At each end of its travel, an air slide's carriage is located by metal touching metal. This piece is the carriage's half of that contact.

Requirements, measured from the outer face of the carriage's end cover:
- The contact face stands 6.35 mm out, parallel to the cover.
- The cover is aluminium, 5.08 mm thick, with a 3/16 in (4.76 mm) reamed through hole whose mouth is chamfered 0.3 mm. The carriage body lies directly behind it, so nothing may stand out there.
- It meets the flat, hardened face of a stop screw, 10.3 mm across.
- It holds 546 N at rest. A shock absorber takes nearly all the energy first.
- 2.4 million contacts a year, without working loose or sinking into the cover.
- 1,000 pieces a year.

Millions of contacts need a hard face, and a soft cover needs a wide seat. I turn the stud from 42CrMo4, harden it to 50 HRC, grind the shank and blacken it.

The force goes through a shoulder, not through the fit. A 7.94 mm head over the chamfered hole bears on 27 mm², so 546 N makes 20 MPa, low for the aluminium. The shank only has to keep the stud in place: 4.80 mm in the 4.76 mm hole is a press fit of 0.04 mm. At 4.78 mm long it stops 0.3 mm short of the carriage body, so the shoulder always seats first.

A relief of 4.3 mm diameter under the head lets the grinding wheel run out and leaves no corner to hold the shoulder off the cover. A slight taper at the tip starts the shank straight.

CAD program (FreeCAD, mm):

```python
"""Strike stud. A rest button: its shoulder, at z = 0, bears all round on the cover, and the striking face looks to +Z."""

import math

import FreeCAD as App
import Part
from FreeCAD import Vector

INCH = 25.4
EDGE = 0.3  # how far the shank stops short of the cover's back
LEAD = 0.4  # chamfer round the striking face
END_GAP = INCH / 4  # how far the striking face stands out from the cover
COVER_T = 0.20 * INCH
STUD_D, STUD_H = 5 / 16 * INCH, END_GAP
STUD_HOLE, STUD_PRESS = 3 / 16 * INCH, 0.04  # the reamed seat in the cover, and the shank's interference
STUD_SHANK_D, STUD_SHANK_L = STUD_HOLE + STUD_PRESS, COVER_T - EDGE
STUD_LEAD, STUD_LEAD_L, STUD_RELIEF_D, STUD_RELIEF_W = 0.2, 0.6, 4.3, 1.1
RELIEF_R = 0.5  # root radius of the relief


def point(d, z):
    """A point of the half section, from its diameter and z."""
    return Vector(d / 2, 0, z)


# the root arcs run out through the shank's surface, a little inside the ends of the relief
root_d = STUD_RELIEF_D + 2 * RELIEF_R  # diameter on which the root arcs are centred
runout = RELIEF_R - math.sqrt(RELIEF_R**2 - ((root_d - STUD_SHANK_D) / 2) ** 2)
mid = RELIEF_R * math.sqrt(0.5)

relief_bottom = point(STUD_SHANK_D, runout - STUD_RELIEF_W)
floor_bottom = point(STUD_RELIEF_D, RELIEF_R - STUD_RELIEF_W)
floor_top = point(STUD_RELIEF_D, -RELIEF_R)
relief_top = point(STUD_SHANK_D, -runout)

shank = Part.makePolygon([
    point(0, -STUD_SHANK_L),
    point(STUD_SHANK_D - 2 * STUD_LEAD, -STUD_SHANK_L),
    point(STUD_SHANK_D, STUD_LEAD_L - STUD_SHANK_L),
    relief_bottom,
])
relief = [
    Part.Arc(relief_bottom, point(root_d - 2 * mid, RELIEF_R - STUD_RELIEF_W - mid), floor_bottom).toShape(),
    Part.LineSegment(floor_bottom, floor_top).toShape(),
    Part.Arc(floor_top, point(root_d - 2 * mid, mid - RELIEF_R), relief_top).toShape(),
]
head = Part.makePolygon([
    relief_top,
    point(STUD_SHANK_D, 0),
    point(STUD_D, 0),
    point(STUD_D, STUD_H - LEAD),
    point(STUD_D - 2 * LEAD, STUD_H),
    point(0, STUD_H),
    point(0, -STUD_SHANK_L),
])

section = Part.Face(Part.Wire(shank.Edges + relief + head.Edges))
result = section.revolve(Vector(0, 0, 0), Vector(0, 0, 1), 360)
Part.show(result)
```
